- Heights run from its lower edge, radii from its axis.
- It closes an antistatic wafer box, keeps the stack down and carries three full boxes: 105 N on feet at radius 111 to 121.
- Lower half: 250 mm square seat, corners R42, at z 0; round floor, radius 122, and corner blocks, 43 wide to radius 156.9, up to z 12.
- Its four pocket walls, radius 115 to 117.6, stand within 30° of the diagonals and rise to z 59.5. Their braces reach radius 122 and need backing in 25 g side shocks. On the diagonals they reach 119 up to z 46 and 122 up to z 36; at the walls' ends, 121.7 up to z 47.5.
- On each diagonal stands a sprung blade, 27 wide, radius 140.7 to 142.9, top at z 52. Its hook's nose is at radius 138, z 43.6, underside raked 15°. It pulls 13.5 N and may bend 4 mm outward.
- Frames: steel outside radius 97, top at z 44.5. Leave 1 mm for foam, 3 mm above wafers.
- −10 to 60 °C; washed; static-dissipative; 30,000 a year.

The pocket walls set the height: 59.5 mm, 0.5 clear and a 2 mm top give 62 mm. Only the round drum needs it; the deck round it stays at 52 mm, level with the blades' tips, which stand sheltered in corner wells.

- Each well has a slot from radius 140 to 146.2. The hook laps its inner edge by 2 mm, on a pad whose lip is raked 15°, with a rib beneath. The outer edge stops the blade after 3.3 mm.
- A round inner wall, radius 122.2 at its root and tied to the skirt, backs the braces.
- Sixteen ribs reach down to z 46 over the frames' steel: 1.5 mm for foam, and 4 mm less than the lid's height over the wafers.
- Rings and spokes stiffen the top under the stacked boxes.

Carbon-filled PP keeps its conductivity through washing. It is injection moulded with 2 mm general walls, cored from below. The slots form where core meets cavity, so the tool pulls straight.

The part in CadQuery (millimetres):

```python
"""Cover."""

import cadquery as cq
from math import copysign, radians, sqrt, tan

SIZE, HEIGHT, CORNER_R = 250, 70, 42
WALL, RIB = 2, 1.5
DRAFT = 1
RIB_DRAFT = 0.6
SLOPE, RIB_SLOPE = tan(radians(DRAFT)), tan(radians(RIB_DRAFT))
EDGE_R, ROOT_R = 1, 0.5
GATE_D = 4
GATE_RING_R = 5
GATE_SINK = 1.2  # the cover's gate lies this far below its top
CORNER_AT = (SIZE / 2 - CORNER_R) * sqrt(2)
SEAT_Z = 8
FLOOR_Z = 20
GATE_PAD_R, GATE_PAD_H = 7, 1
HOOK_RAKE = 15
TOP_Z, DECK_Z, WELL_Z = HEIGHT - SEAT_Z, 52, 42
DRUM_R, DISH_R, TOP_EDGE_R, RIM_EDGE_R = 121.5, 92, 1.8, 0.8
SQUARE_OUT, SQUARE_OUT_R, SQUARE_IN, SQUARE_IN_R = 136, 32, 107, 22
CENTRE_RING_R, GROOVE_R, CENTRE_BOSS_R = 37, 20, 12.5
SPOKES, SPOKE_DROP = ((0, 24, 28), (45, 21, 73)), 2.5  # first angle, width, inner end
WELL_A, WELL_RIB_A, WELL_RIB_L = 16.5, 14.5, 3
SLOT_R, SLOT_L, SLOT_W = 140, 31, 6.2  # passes the bent head, and stops the blade after 3.3
SLOT_LEAD, SLOT_END_LEAD, SLOT_LAND = 1, 1.8, 0.5
PAD_L, PAD_W, PAD_H, LIP_L = 12, 24, 1, 2.7
LEDGE_RIB_R, LEDGE_RIB_H = 136, 8
INNER_R, INNER_Z, TIE_SPAN = 122.2, 6, 68  # the inner wall's bore at its root, and its lower edge
NOTCH_W, NOTCH_PLAY = 50, 0.3  # over each pedestal
CORNER_LEAD, CORNER_LEAD_R, CORNER_LEAD_H = 1.2, 37, 2.5
HOLD_FROM, HOLD_TO, HOLD_Z = 98, 111, 46  # over the frames' steel, 34 above the pocket's floor
RAKE = tan(radians(HOOK_RAKE))
LIP_Z = WELL_Z + PAD_H + LIP_L * RAKE


def level(z):
    return cq.Workplane("XY", origin=(0, 0, z))


def around(part, first):
    """Four copies of a part round the Z axis, from the first angle on."""
    copies = [part.rotate((0, 0, 0), (0, 0, 1), first + 90 * i).val() for i in range(4)]
    return cq.Workplane(obj=cq.Compound.makeCompound(copies))


def rounded(width, radius):
    """A square with rounded corners."""
    return cq.Sketch().rect(width, width).vertices().fillet(radius)


def edges_at(part, z):
    """The edges that lie flat at height z."""
    return part.edges().filter(lambda e: all(abs(p.z - z) < 1e-3 for p in e.positions((0, 0.5, 1))))


def gate_ring(z, depth):
    """The groove round the gate's axis, in a face at height z."""
    cone = cq.Solid.makeCone(GATE_RING_R - depth, GATE_RING_R, depth, pnt=cq.Vector(0, 0, z - depth))
    return cq.Workplane(obj=cone).cut(level(z - depth).circle(GATE_D / 2).extrude(depth))


def rib_section(thickness, root, tip):
    """A drafted rib seen from its end, from height root to height tip, rounded into a foot inside the wall."""
    half, sole = thickness / 2, root - copysign(WALL / 2, tip - root)
    side = [(half + EDGE_R, sole), (half + EDGE_R, root), (half, root),
            (half - abs(tip - root) * RIB_SLOPE, tip)]
    return (
        cq.Workplane("YZ")
        .polyline(side + [(-y, z) for y, z in reversed(side)])
        .close()
        .extrude(SIZE)
        .edges("|X")
        .filter(lambda e: abs(e.Center().z - root) < 1e-3 and abs(e.Center().y) < half + 1e-3)
        .fillet(ROOT_R)
    )


def rib(thickness, *outline):
    """A rib along X; its outline (x, z) starts and ends on the wall that carries it."""
    (start, root), (end, _) = outline[0], outline[-1]
    tip = max((z for _, z in outline), key=lambda z: abs(z - root))
    sole = root - copysign(WALL, tip - root)
    web = cq.Workplane("XZ").polyline([*outline, (end, sole), (start, sole)]).close().extrude(SIZE, both=True)
    return rib_section(thickness, root, tip).intersect(web)


def cover_form(inset):
    """The cover as a solid: the outside at inset 0, the hollow below at inset WALL."""
    top, deck, well = TOP_Z - inset, DECK_Z - inset, WELL_Z - inset
    edge_r = ROOT_R if inset else TOP_EDGE_R
    rim, ring_middle = WALL + DECK_Z * SLOPE, (DISH_R + DRUM_R) / 2
    form = level(0).placeSketch(rounded(SIZE - 2 * inset, CORNER_R - inset)).extrude(deck, taper=DRAFT)

    # Corner wells, which shield the hooks
    near, far = (r * tan(radians(WELL_A)) + inset for r in (DISH_R, 2 * DISH_R))
    wedge = (
        level(deck)
        .polyline([(DISH_R, -near), (2 * DISH_R, -far), (2 * DISH_R, far), (DISH_R, near)])
        .close()
        .extrude(well - deck, taper=DRAFT)
    )
    wells = around(wedge, 45)
    if not inset:
        wells = wells.intersect(
            level(deck).placeSketch(rounded(SIZE - 2 * rim, CORNER_R - rim)).extrude(well - deck, taper=DRAFT)
        )
    form = form.cut(wells)
    if not inset:
        form = edges_at(form, deck).fillet(RIM_EDGE_R)

    # Drum, dished to leave the broad ring, under which the base's walls end
    form = form.union(level(well).circle(DRUM_R - inset).extrude(top - well, taper=DRAFT))
    form = form.cut(level(top).circle(DISH_R + inset).extrude(deck - top, taper=DRAFT))

    # Square ring, centre ring and boss
    rise = top - deck
    rings = (
        level(deck)
        .placeSketch(rounded(SQUARE_OUT - 2 * inset, SQUARE_OUT_R - inset))
        .extrude(rise, taper=DRAFT)
        .cut(
            level(deck)
            .placeSketch(rounded(SQUARE_IN + 2 * inset, SQUARE_IN_R + inset))
            .extrude(rise, taper=-DRAFT)
        )
        .union(level(deck).circle(CENTRE_RING_R - inset).extrude(rise, taper=DRAFT))
        .cut(level(deck).circle(GROOVE_R + inset).extrude(rise, taper=-DRAFT))
        .union(level(deck).circle(CENTRE_BOSS_R - inset).extrude(rise, taper=DRAFT))
    )
    form = form.union(rings)
    form = edges_at(form, top).fillet(edge_r)
    roots = edges_at(form, deck).filter(
        lambda e: (e.startPoint() - cq.Vector(0, 0, deck)).Length < ring_middle
    )
    form = roots.fillet(TOP_EDGE_R if inset else ROOT_R)

    # Spokes: four long ones toward the sides, four short ones toward the corners
    spoke_h = rise - SPOKE_DROP
    for angle, width, start in SPOKES:
        profile = cq.Sketch().trapezoid(width - 2 * inset, spoke_h, 90 - DRAFT).vertices(">Y").fillet(edge_r)
        spoke = (
            cq.Workplane("YZ", origin=(start, 0, deck + spoke_h / 2))
            .placeSketch(profile)
            .extrude(ring_middle - start)
        )
        form = form.union(around(spoke, angle))
    return form


def latch_slot():
    """The slot in a well's floor; it widens downward to lead the hook in."""
    middle = SLOT_R + SLOT_W / 2
    throat = level(WELL_Z - SLOT_LAND).center(middle, 0).rect(SLOT_W, SLOT_L).extrude(SLOT_LAND)
    return (
        level(WELL_Z - WALL)
        .center(middle, 0)
        .rect(SLOT_W + 2 * SLOT_LEAD, SLOT_L + 2 * SLOT_END_LEAD)
        .workplane(offset=WALL - SLOT_LAND)
        .rect(SLOT_W, SLOT_L)
        .loft()
        .union(throat)
    )


def hook_pad():
    """The pad on which a hook bears; it rises to a lip at the slot, at the hook's rake."""
    side = (
        cq.Workplane("XZ")
        .polyline([(0, WELL_Z), (SLOT_R, WELL_Z), (SLOT_R, LIP_Z), (SLOT_R - LIP_L, WELL_Z + PAD_H),
                   (0, WELL_Z + PAD_H)])
        .close()
        .extrude(PAD_W, both=True)
    )
    return (
        level(WELL_Z)
        .bezier([(SLOT_R, PAD_W / 2), (SLOT_R - 2 * PAD_L, 0), (SLOT_R, -PAD_W / 2)])
        .close()
        .extrude(WALL)
        .intersect(side)
    )


def inner_wall():
    """Four arcs tied to the skirt. They lap the platform behind the seam, shut the latches' openings off
    from the wafers and back the pocket's walls"""
    section = (
        cq.Sketch()
        .circle(INNER_R + WALL)
        .rect(SIZE, TIE_SPAN + 2 * WALL)
        .rect(TIE_SPAN + 2 * WALL, SIZE)
        .rect(SIZE, TIE_SPAN, mode="s")
        .rect(TIE_SPAN, SIZE, mode="s")
        .circle(INNER_R, mode="s")
        .clean()
    )
    wall = (
        level(0)
        .placeSketch(section)
        .extrude(DECK_Z - INNER_Z, taper=RIB_DRAFT)
        .rotate((0, 0, 0), (1, 0, 0), 180)
        .translate((0, 0, DECK_Z))
    )
    notches = (
        level(0)
        .polarArray(INNER_R, 45, 360, 4)
        .rect(NOTCH_W, NOTCH_W)
        .extrude(FLOOR_Z - SEAT_Z + NOTCH_PLAY, taper=DRAFT)
    )
    return wall.cut(notches)


def cover_hollow():
    """The room under the cover: cored to an even wall, less what hangs into it"""
    ceiling, deck, under, start = TOP_Z - WALL, DECK_Z - WALL, WELL_Z - WALL, DISH_R + ROOT_R
    hollow = cover_form(WALL).cut(inner_wall())
    arcs = (
        edges_at(hollow, deck)
        .add(edges_at(hollow, under))
        .filter(lambda e: e.geomType() == "CIRCLE" and INNER_R < e.radius() < INNER_R + WALL)
    )
    hollow = arcs.fillet(ROOT_R)

    # Hold-down ribs, in line with the spokes' walls, meet the frames 4 before the dish can meet a wafer.
    # Toward the sides they run on into the drum; toward the corners they end inside the pocket's walls.
    ends = [(DRUM_R - WALL / 2, deck), (DRUM_R - WALL / 2, ceiling)], [(HOLD_TO + WALL, ceiling)]
    for (angle, width, _), end in zip(SPOKES, ends):
        hold_down = rib(RIB, (start, ceiling), (start, deck), (HOLD_FROM, HOLD_Z), (HOLD_TO, HOLD_Z), *end)
        for side in (-1, 1):
            hollow = hollow.cut(around(hold_down.translate((0, side * (width - WALL) / 2, 0)), angle))

    # A rib across each corner carries the hook's pad
    beam = rib(RIB, (0, under), (0, under - LEDGE_RIB_H), (2 * CORNER_R, under - LEDGE_RIB_H), (2 * CORNER_R, under))
    beam = beam.rotate((0, 0, 0), (0, 0, 1), 90).translate((LEDGE_RIB_R, -CORNER_R, 0))
    hollow = hollow.cut(around(beam, 45))

    # Bevels in the skirt's corners lead it over the pedestals
    hollow = hollow.union(
        level(0)
        .polarArray(CORNER_AT + CORNER_R - WALL + CORNER_LEAD - CORNER_LEAD_R, 45, 360, 4)
        .circle(CORNER_LEAD_R)
        .extrude(CORNER_LEAD_H, taper=30)
    )

    # Pad under the sprue's dimple
    gate_pad = cq.Solid.makeCone(
        GATE_PAD_R - GATE_PAD_H, GATE_PAD_R, GATE_PAD_H, pnt=cq.Vector(0, 0, ceiling - GATE_PAD_H)
    )
    return hollow.cut(cq.Workplane(obj=gate_pad))


slot, pad = latch_slot(), hook_pad()
cover = cover_form(0).cut(cover_hollow()).cut(around(slot, 45)).union(around(pad, 45))

# Two ribs on the drum in each well
well_rib_l = WELL_RIB_L + WALL / 2
for side in (-1, 1):
    cover = cover.union(
        level(WELL_Z)
        .polarArray(DRUM_R - WALL / 2 + well_rib_l / 2, 45 + side * WELL_RIB_A, 360, 4)
        .rect(well_rib_l, RIB)
        .extrude(DECK_Z - WELL_Z, taper=RIB_DRAFT)
    )

# The sprue is clipped inside a dimple; its stub is drawn at its longest
cover = cover.cut(gate_ring(TOP_Z, GATE_SINK))

result = cover
```
